Five cables and hoses climb the rear of a square steel column, and at two heights a bought strain-relief clamp must hold them clear of it. The clamp covers 94 by 20 mm, with its long side pointing straight back from the column; its centre is 80 mm behind the column's rear face, and its two M5 × 30 screws sit 41 mm to each side of that centre and pass through 24 mm of clamp. The lines hang with no more than 50 N on each support, indoors, and twenty supports a year are enough.

The support is a small cantilever with a light load, so its size comes from the clamp and the weld. A flat lug of S235, laser-cut and welded by its end to the column, needs no bend and no second piece.

It reaches 132 mm from the column. The clamp ends 127 mm out, so 5 mm of plate remains beyond it. The lug stands on edge and is 60 mm high, which lets the weight act in its stiff direction and gives a long weld at the root.

The plate is 8 mm thick so that it can hold the M5 threads itself. The screws reach 30 − 24 = 6 mm into it, more than seven turns, and no nuts have to be held behind the plate. The two outer corners are rounded to 5 mm, since cables and hands pass there.

The model, in CadQuery:

```python
"""Clamp lug, drawn lying flat; on the column it stands on edge, with X upright.

The origin is the clamp's centre, on the face that the clamp sits on. Y points straight back from the column:
its rear face is at y = -80, and RISER_Y counts from its axis.
"""

import cadquery as cq


def row(count, pitch, middle=0):
    """Evenly spaced places about a middle."""
    return [middle + (k - (count - 1) / 2) * pitch for k in range(count)]


def grid(xs, ys):
    return [(x, y) for x in xs for y in ys]


COLUMN = (200, 200, 6, 12)  # w, h, wall, r
RISER_Y = 180
CLAMP_SCREWS = grid([0], row(2, 82))
CLAMP_LUG = (60, 132, 8)

w, length, t = CLAMP_LUG
root = COLUMN[1] / 2 - RISER_Y

lug = (
    cq.Workplane("XY")
    .box(w, length, t, centered=(True, False, False))
    .translate((0, root, -t))
    .edges("|Z and >Y")
    .fillet(5)
    .faces(">Z")
    .workplane(origin=(0, 0, 0))
    .pushPoints(CLAMP_SCREWS)
    .hole(5)
)

result = lug
```
